On a small plate stage this piece holds the motor whose shaft is the lead screw.

Datum: the screw's axis, and the carriage's rear face; z up, y back.

- Carriage edge: 72 wide, z −48 to −38, with M4 threads at x ±21, z −43.
- Motor behind, NEMA 17: pilot 22, four M3 threads on a 31 mm square, 4.5 deep; 42.3 square. The screw runs forward through the piece.
- A rubber stop on an M4 stud, 8 long, faces forward at x 0, z −19.
- A clamp for flat leads sits on top, at x 0, with an M4 screw from above.
- The screw pushes or pulls with 41 N at most; the motor must not visibly rock.
- Laboratory air, occasional splashes.

The shop makes 100 a year.

The motor sits 43 mm above the only edge that can carry it, so the piece is a cantilever. An 8 mm plate of 6061, 52 mm wide and 70 mm high, is enough. Under 41 N it bends 41 × 43³ / (3 × 69,000 × 2,219) = 0.007 mm.

The foot matters more. Its two M4 screws are only 5 mm above the lower edge, about which a backward pull tips the plate: 41 × 48 / 5 / 2 gives about 200 N on each, which M4 bears.

The pilot's 22.05 mm bore goes right through, so it centres the motor and passes the screw. M3 × 12 screws from the front put 4 mm into the motor's threads. A tapped hole takes the rubber stop, and one in the top edge the clamp. The motor covers the back of the stop's hole, so the stud must not be longer than the plate's 8 mm.

The motor's face is milled first, with its bore and holes, and the top is tapped in a jig. Black anodising protects the plate.

The model, in CadQuery:

```python
"""Y motor plate. Built about the screw's axis, on the face that meets the carriage."""

import cadquery as cq

SIDES = (-1, 1)
PITCH = {2: 0.4, 2.5: 0.45, 3: 0.5, 4: 0.7, 5: 0.8, 6: 1, 8: 1.25}
CLEAR = {2: 2.4, 2.5: 2.9, 3: 3.4, 4: 4.5, 5: 5.5, 6: 6.6, 8: 9}
LEAD_IN = 0.4  # chamfer at the mouth of a seat
MOTOR_PILOT = 22
NEST_Z = 130
ARM_T = 10
RUNNER_H = 16
REGISTER = 1  # rails and runners lie in grooves this deep
Y_SCREW_Z = 154
CARRIAGE_T = 10
CARRIAGE_TOP = NEST_Z - RUNNER_H + 2 * REGISTER
CARRIAGE_Z = CARRIAGE_TOP - CARRIAGE_T
Y_PLATE_SCREWS = (-21, 21)
Y_PLATE_T = 8
STAGE_MOTOR_HOLES = [(s * 15.5, t * 15.5) for s in SIDES for t in SIDES]
Y_PLATE_TOP = 22


def tapped(body, plane, d, depth):
    """Blind thread at the plane's origin, drilled three pitches deeper."""
    return (
        body.copyWorkplane(cq.Workplane(plane))
        .pushPoints([(0, 0)])
        .hole(d, depth)
        .pushPoints([(0, 0)])
        .hole(d - PITCH[d], depth + 3 * PITCH[d])
    )


foot = CARRIAGE_Z - Y_SCREW_Z
plate = (
    cq.Workplane("XZ")
    .moveTo(0, (foot + Y_PLATE_TOP) / 2)
    .rect(52, Y_PLATE_TOP - foot)
    .extrude(-Y_PLATE_T)
    .edges("|Y")
    .fillet(3)
    .pushPoints([(0, 0)])
    .hole(MOTOR_PILOT + 0.05)
    .faces(">Y")
    .edges(cq.selectors.RadiusNthSelector(-1))
    .chamfer(LEAD_IN)
    .pushPoints(STAGE_MOTOR_HOLES)
    .hole(CLEAR[3])
    .pushPoints([(x, foot + CARRIAGE_T / 2) for x in Y_PLATE_SCREWS])
    .hole(CLEAR[4])
    .pushPoints([(0, NEST_Z + ARM_T / 2 - Y_SCREW_Z)])
    .hole(4)
)
plate = tapped(plate, cq.Plane.named("XY", (0, Y_PLATE_T / 2, Y_PLATE_TOP)), 4, 6.5)

result = plate
```
